- Trims the outer end of a reel handle's knob and holds down the top of its foam grip.
- Datum: the end face of the knob's aluminium sleeve, 11 mm outside and 9 mm inside.
- The foam's top, 21.5 mm across, stands 0.4 mm above that face before fitting. A 13.3 mm pocket round the sleeve goes 3 mm down from the foam's top.
- A central M9 screw clamps the ring to the sleeve. Its head is 12 mm across with a 1 mm high rim, and should lie flush.
- The ring must centre itself and not turn the foam as the screw is tightened.
- Bright colour, with the black foam showing through; no sharp edges under the fingers.
- Salt water. 30,000 yearly.

Colour and low weight call for 6061-T6 aluminium, turned from bar and anodised red.

The screw's force should go straight into the sleeve, so a floor 0.8 mm thick lies between the screw head and the sleeve's end. The outer part of the ring, 21 mm across, then presses the foam down by exactly its 0.4 mm surplus.

A skirt, 13.2 mm outside and 2.5 mm long, slips over the sleeve with 0.05 mm a side and centres the ring. It also gives the lathe something to hold.

The top is domed, from a 0.6 mm rim up to 1.8 mm at a 12.2 mm recess, where the head's rim ends flush. Nine 3 mm holes on a 16.4 mm circle show the foam. They are drilled on a mill, just outside the skirt, and chamfered 0.2 mm for the fingers. The top edge of the rim, 21 mm across, would be a sharp corner where the fingers reach it, so it has a 0.2 mm chamfer too, turned along with the dome. That leaves 0.4 mm of the rim's height upright.

The part in CadQuery (millimetres):

```python
"""Cap ring. A domed ring with nine chamfered holes and a recess for the cap screw's head; origin where it bears on the core."""

import cadquery as cq

CORE_D = 11
PLAY = 0.1  # between core, grip and cap ring
GRIP_BORE = CORE_D + PLAY
RING_D, RING_RIM, RING_H, RING_DOME_R = 21, 0.6, 1.8, 30
RING_HOLES = 9
RING_HOLE_D = 3
RING_PCD = 16.4
RING_BORE, RING_FLOOR = 9.2, 0.8
SKIRT_D, SKIRT_H = 13.2, 2.5  # centres the ring on the core
HEAD_D = 12
SEAM = 0.1
RECESS_D = HEAD_D + 2 * SEAM
EDGE = 0.2  # chamfer on turned ends and drilled mouths

ring = (
    cq.Workplane("XZ")
    .moveTo(RECESS_D / 2, RING_H)
    .radiusArc((RING_D / 2 - EDGE, RING_RIM), RING_DOME_R)
    .lineTo(RING_D / 2, RING_RIM - EDGE)  # no sharp rim under the fingers
    .lineTo(RING_D / 2, 0)
    .lineTo(SKIRT_D / 2, 0)
    .lineTo(SKIRT_D / 2, -SKIRT_H)
    .lineTo(GRIP_BORE / 2 + EDGE, -SKIRT_H)
    .lineTo(GRIP_BORE / 2, EDGE - SKIRT_H)
    .lineTo(GRIP_BORE / 2, 0)
    .lineTo(RING_BORE / 2, 0)
    .lineTo(RING_BORE / 2, RING_FLOOR)
    .lineTo(RECESS_D / 2, RING_FLOOR)
    .close()
    .revolve(360, (0, 0), (0, 1))
)
ring = (
    ring.copyWorkplane(cq.Workplane("XY", origin=(0, 0, RING_H)))
    .polarArray(RING_PCD / 2, 0, 360, RING_HOLES)
    .hole(RING_HOLE_D)
)
ring = ring.edges("%BSPLINE").chamfer(EDGE)

result = ring
```
